Design the rover body's floor with its front and rear walls; one a year, dry indoor use. It carries 1.5 kg of electronics; a separate bed takes the arm's moments.

Datum: centre of the floor's underside, x across, y rearward, z up.

- Side walls, inner faces x ±181, y ±215, heights 92 front, 123 rear. M3 at z 8.5: y ±36, ±108, ±180; at y −206.5: z 25, 75; at y 206.5: z 25, 105.
- Arm: six M4, 60 circle, first at 30°, (0,−165).
- Differential: M3 (±32.5,±32.5).
- Driver boards, 8 above the underside: M3 ±50/±31 about (±118,−75), (118,−165). Power board likewise: ±43/±33 about (−124,150).
- Computer: M3 (42.9,±40), (−42.9,−36.2), (−42.9,37.5) about (0,122).
- Inertial unit: ±20/±17 about (−120,−165). Modem: ±34/±19 about (−124,65).
- Battery strap: M3 (58,120), (166,120).
- Camera bar, front: M3 x ±31, ±72, z 10.5.
- Rear: 16 button (−120,98), 12 switch (−70,98).
- Floor: 8 mm grommet holes (±52,−100), M8 socket (−20,194).

Many light units need fixing to one floor, and the arm's moments go elsewhere, so thin sheet will do. I cut the tray by laser from 1 mm 5052-H32, which bends at an inside radius of 1 mm without cracking. Every hole is cut in the flat.

Floor, front and rear are one piece. Flanges 14.5 mm wide on all the side edges stiffen them and give the side walls a face to screw to. One millimetre is too thin for threads, so the flanges have 4.2 mm holes for M3 clinch nuts, 8.5 mm from the bent edges. The boards' standoffs and the battery strap's nuts use the same hole size.

The floor's flanges stop 17 mm short of each end. The small flanges can then be bent first, and front and rear afterwards. A 12 mm lip stiffens the top of the rear wall, and two lips 46 mm wide and 32 mm deep top the front.

The model, in build123d:

```python
"""Tray."""

import math
from build123d import *

X, Y, Z = Vector(1, 0, 0), Vector(0, 1, 0), Vector(0, 0, 1)
UP = (Align.CENTER, Align.CENTER, Align.MIN)


def polar(radius, angle):
    return radius * math.cos(math.radians(angle)), radius * math.sin(math.radians(angle))


def bolt_circle(d, count, start=0):
    return [polar(d / 2, start + 360 * k / count) for k in range(count)]


def four(x, y, about=(0, 0)):
    return [(about[0] + i * x, about[1] + j * y) for i in (-1, 1) for j in (-1, 1)]


CLEAR = {2: 2.4, 2.5: 2.9, 3: 3.4, 4: 4.5}
CLINCH_HOLE = 4.2
BODY_W = 364
BODY_L = 430
FRONT_H = 92
REAR_H = 123
TRAY_T, SIDE_T, FLANGE_H, FLANGE_BACK, FLANGE_END = 1, 1, 14.5, 17, 4
SIDE_X = BODY_W / 2 - SIDE_T
LIP_X = (82, 128)
LIP_W = 32
REAR_LIP = 12
SCREW_IN = 8.5
FLOOR_SCREWS_Y, FRONT_SCREWS_Z, REAR_SCREWS_Z = (-180, -108, -36, 36, 108, 180), (25, 75), (25, 105)
SIDE_SCREWS = ([(y, SCREW_IN) for y in FLOOR_SCREWS_Y] + [(SCREW_IN - BODY_L / 2, z) for z in FRONT_SCREWS_Z]
               + [(BODY_L / 2 - SCREW_IN, z) for z in REAR_SCREWS_Z])
GROMMET_HOLE = 8
DIFF_SOLE_HOLES = four(32.5, 32.5)
BAR_SCREWS, BED_SCREWS = ([(-x, 10.5), (x, 10.5)] for x in (72, 31))
BAR_HOLES = BAR_SCREWS + BED_SCREWS
DRIVER_HOLES = (50, 31)
DRIVERS = [(118, -75), (-118, -75), (118, -165)]
POWER_HOLES = (43, 33)
POWER_AT = (-124, 150)
PC104 = (95.89, 90.17)
COMPUTER_AT = (0, 122)
PC104_HOLES = [(PC104[0] / 2 - v, u - PC104[1] / 2) for u, v in ((5.08, 5.08), (85.09, 5.08), (8.89, 90.81), (82.55, 90.81))]
IMU_HOLES = (20, 17)
IMU_AT = (-120, -165)
MODEM_HOLES = (34, 19)
MODEM_AT = (-124, 65)
BATTERY_BOX = (90, 44, 74)
BATTERY_AT = (112, 120)
HOOP_HOLES = [(way * (BATTERY_BOX[0] / 2 + 9), 0) for way in (-1, 1)]
FLOOR_GROMMETS = {"left floor": (-52, -100), "right floor": (52, -100)}
BENCH_AT = (-20, 194)
BENCH_HOLE = 8.2
STOP_AT, STOP_HOLE, SWITCH_AT, SWITCH_HOLE = (-120, 98), 16.2, (-70, 98), 12.2
STANDOFFS = [p for at in DRIVERS for p in four(*DRIVER_HOLES, at)] + four(*POWER_HOLES, POWER_AT)
TURRET_AT = (0, -165)
BASE_HOLES = bolt_circle(60, 6, 30)


def outline(corners, plane=Plane.XY):
    """A sketch through corners (x, y) or (x, y, size): a positive size rounds the corner, a negative one bevels it."""
    with BuildSketch(plane) as sketch:
        with BuildLine():
            Polyline([corner[:2] for corner in corners], close=True)
        make_face()
        for x, y, size in (corner for corner in corners if len(corner) == 3):
            vertex = sketch.vertices().sort_by_distance((x, y, 0))[0]
            if size > 0:
                fillet(vertex, size)
            else:
                chamfer(vertex, -size)
    return sketch.sketch


def drill(at, way, d, depth, lead=0):
    """A hole from the point at, with a lead-in or countersink of 90 degrees."""
    with Locations(Plane(origin=at, z_dir=way)):
        Cylinder(d / 2, depth, align=UP, mode=Mode.SUBTRACT)
        if lead:
            Cone(d / 2 + lead, d / 2, lead, align=UP, mode=Mode.SUBTRACT)


def holes(points, d):
    """Through holes along z."""
    with Locations(*points):
        Hole(d / 2)


def flange(corner, back, up, length, height, t):
    """A flange bent square at an inside radius of t. corner: the middle of its outer edge; back: into the parent sheet."""
    section = outline([(3 * t, 0), (0, 0, 2 * t), (0, height), (t, height), (t, t, t), (3 * t, t)],
                      Plane(origin=corner, x_dir=back, z_dir=back.cross(up)))
    extrude(section, length / 2, both=True)


def shifted(points, by):
    return [(x + by[0], y + by[1]) for x, y in points]


def floor_holes():
    """The holes in the tray's floor, by diameter."""
    return {CLINCH_HOLE: STANDOFFS + shifted(HOOP_HOLES, BATTERY_AT), GROMMET_HOLE: list(FLOOR_GROMMETS.values()),
            CLEAR[4]: shifted(BASE_HOLES, TURRET_AT), BENCH_HOLE: [BENCH_AT],
            CLEAR[3]: DIFF_SOLE_HOLES + shifted(PC104_HOLES, COMPUTER_AT) + four(*IMU_HOLES, IMU_AT) + four(*MODEM_HOLES, MODEM_AT)}


t, end = TRAY_T, BODY_L / 2
front, rear = FRONT_H - 2 * t, REAR_H - 2 * t
with BuildPart() as tray:
    extrude(outline([(-end, front), (-end, 0, 2 * t), (end, 0, 2 * t), (end, rear), (end - t, rear), (end - t, t, t),
                     (t - end, t, t), (t - end, front)], Plane.YZ), SIDE_X - 2 * t, both=True)
    for way in (-1, 1):
        flange((way * SIDE_X, 0, 0), -way * X, Z, BODY_L - 2 * FLANGE_BACK, FLANGE_H, t)
        for side, high in ((-1, FRONT_H), (1, REAR_H)):
            flange((way * SIDE_X, side * end, high / 2), -way * X, -side * Y, high - 2 * FLANGE_END, FLANGE_H, t)
        flange((way * sum(LIP_X) / 2, -end, FRONT_H), -Z, Y, LIP_X[1] - LIP_X[0], LIP_W, t)
    flange((0, end, REAR_H), -Z, -Y, 2 * (SIDE_X - 2 * t), REAR_LIP, t)
    with Locations(Plane.YZ):
        holes(SIDE_SCREWS, CLINCH_HOLE)
    for d, points in floor_holes().items():
        with Locations(*points):
            Cylinder(d / 2, t, align=UP, mode=Mode.SUBTRACT)
    for x, z in BAR_HOLES:
        drill((x, -end, z), Y, CLEAR[3], t)
    for (x, z), d in ((STOP_AT, STOP_HOLE), (SWITCH_AT, SWITCH_HOLE)):
        drill((x, end, z), -Y, d, t)

result = tray.part
```
